Steel gear pins of 2.0 mm end in glass-filled nylon bosses in a small servo, and a bush must hold each such end without the plastic yielding or creeping. The bosses are 6.0 mm across outside and can take a bush 2.0 mm deep. Measured from the bush's open face, the pin reaches in between 1.7 and 2.2 mm. At stall the worst bush takes 140 N sideways. A greased steel gear turns against the open face at up to 4,350 rpm and mustn't touch the boss. In one place the pin is bonded in; in the other two it must slide in blind as the cover closes. The shop reams nothing under 2 mm. With three in each servo, 60,000 are needed a year.

A pin straight in the nylon would press 140 / (2.0 x 1.7) = 41 MPa on it. A bush 4.0 mm across and 2.0 deep in the boss bears on 1.7 mm of that depth, as its lead-in takes the other 0.3. This brings the pressure down to 140 / (4.0 x 1.7) = 20.6 MPa and still leaves a 1.0 mm wall of plastic.

It is 2.2 mm long, so its face stands 0.2 mm proud and the gear runs on brass instead of the boss. The bore is 2.02 mm. That gap suits retaining compound and lets a pin slide in, so one bush serves all three places. A 0.15 mm chamfer at the mouth catches the pin when the cover goes on blind.

Free-cutting brass is turned, knurled and reamed in one holding, which keeps bore and outside in line. The knurl grips the nylon, and a 0.3 mm lead-in on the inner end starts the bush straight.

The part in OpenSCAD (millimetres):

```openscad
// Pin bush. Knurled outside, with a lead-in at z = 0 and the pin's mouth at the top.

$fn = 96;

LIP_LEAD = 0.3;
PIN_D = 2.0;
BOND_PLAY = 0.02;
BUSH_D = 4.0;
BUSH_L = 2.2;
BORE_LEAD = 0.15;

r = (PIN_D + BOND_PLAY) / 2;

// (radius, z) corners
rotate_extrude()
    polygon([
        [r, 0],
        [BUSH_D / 2 - LIP_LEAD, 0],
        [BUSH_D / 2, LIP_LEAD],
        [BUSH_D / 2, BUSH_L],
        [r + BORE_LEAD, BUSH_L],
        [r, BUSH_L - BORE_LEAD]
    ]);
```
